This sheet is one layer of the iron core of a 100 W servo motor, 42 mm long; 5,000 cores are needed a year. Around the motor axis it meets an aluminium frame bored to 35 mm, which runs up to 90 K above room temperature and must keep its grip, and an eight-pole magnet rotor 19.9 mm across, turning at up to 5,000 rpm. It carries twelve equal coils, laid by a needle that needs a 1 mm lane between slot liners 0.2 mm thick, and end insulators with three 0.9 mm pegs, 120° apart on a 16.3 mm radius, each in line with a coil's middle.

At 5,000 rpm, eight poles take the flux through 333 cycles a second, so the core is built of thin varnished sheets: 84 of M400-50A, 0.5 mm each. At this volume a progressive die stamps each as one closed ring, with nothing to join.

The bore is 20.5 mm, leaving a 0.3 mm air gap. Teeth are 2.5 mm wide. The ring behind them carries half a pole's flux, which with twelve teeth to eight poles peaks at 0.58 of a tooth's, so it would need 1.44 mm to run no denser than the teeth. Pin holes apart, it is nowhere under 1.37 mm: 5% denser at worst, and over the 1.44 mm density only for about half a millimetre behind the middle of each slot, which costs the motor next to nothing. Slot mouths are 1.4 mm wide: two liners and the needle's lane.

The rim is 35.05 mm for a shrink fit. Aluminium outgrows steel by about 0.03 mm over 90 K, so 0.02 mm of interference remains at these sizes. An H7 bore may be 0.025 mm over and could let go when hot, so the frame must be bored no larger than 35.01 mm and the rim be no smaller than 35.05 mm, which leaves 0.01 mm at worst. Three 1 mm holes take pins while the sheets are stacked and baked, and the insulators' pegs afterwards. They lie behind teeth, where the flux divides.

The part in CadQuery (millimetres):

```python
"""Lamination."""

import math
import cadquery as cq

STATOR_D = 35
STATOR_BORE = 20.5
SHEET = 0.5
TEETH, TOOTH_W, TOOTH_BACK, YOKE, SLOT_MOUTH = 12, 2.5, 11, 15.6, 1.4
STACK_D = STATOR_D + 0.05
PEG_R = 16.3
PEG_HOLE = 1


def polar(radius, angle):
    return radius * math.cos(math.radians(angle)), radius * math.sin(math.radians(angle))


def circle_of(radius, count, first):
    return [polar(radius, first + 360 * k / count) for k in range(count)]


PEGS = circle_of(PEG_R, 3, 0)


def beside_lane(s, lane):
    """A point `s` along the tooth on +x, at the edge of a lane of that width down the middle of the slot."""
    half = math.radians(180 / TEETH)
    return s, s * math.tan(half) - lane / 2 / math.cos(half)


def about_slot(corners):
    """Corners beside the tooth on +x, as far as the middle of the yoke, and their mirror images, with the slot turned onto +x."""
    c, s = polar(1, -180 / TEETH)
    side = [(x * c - y * s, x * s + y * c) for x, y in corners]
    return [*side, *[(x, -y) for x, y in side[-2::-1]]]


def slot_walls():
    side = TOOTH_W / 2
    return [(TOOTH_BACK, side), (YOKE, side), beside_lane(YOKE, 0)]


def slot_outline():
    """A winding slot on +x, open toward the axis."""
    mouth = STATOR_BORE / 2 - 1
    return [(mouth, -SLOT_MOUTH / 2), *about_slot([beside_lane(TOOTH_BACK, SLOT_MOUTH), *slot_walls()]), (mouth, SLOT_MOUTH / 2)]


def toothed_ring(outside, bore, height):
    ring = cq.Workplane("XY").circle(outside / 2).circle(bore / 2).extrude(height)
    slot = cq.Workplane("XY").polyline(slot_outline()).close().extrude(height).val()
    slots = (
        cq.Workplane("XY")
        .polarArray(0, 180 / TEETH, 360, TEETH)
        .eachpoint(lambda loc: slot.moved(loc))
    )
    return ring.cut(slots)


result = (
    toothed_ring(STACK_D, STATOR_BORE, SHEET)
    .faces(">Z")
    .workplane(origin=(0, 0, 0))
    .pushPoints(PEGS)
    .hole(PEG_HOLE)
)
```
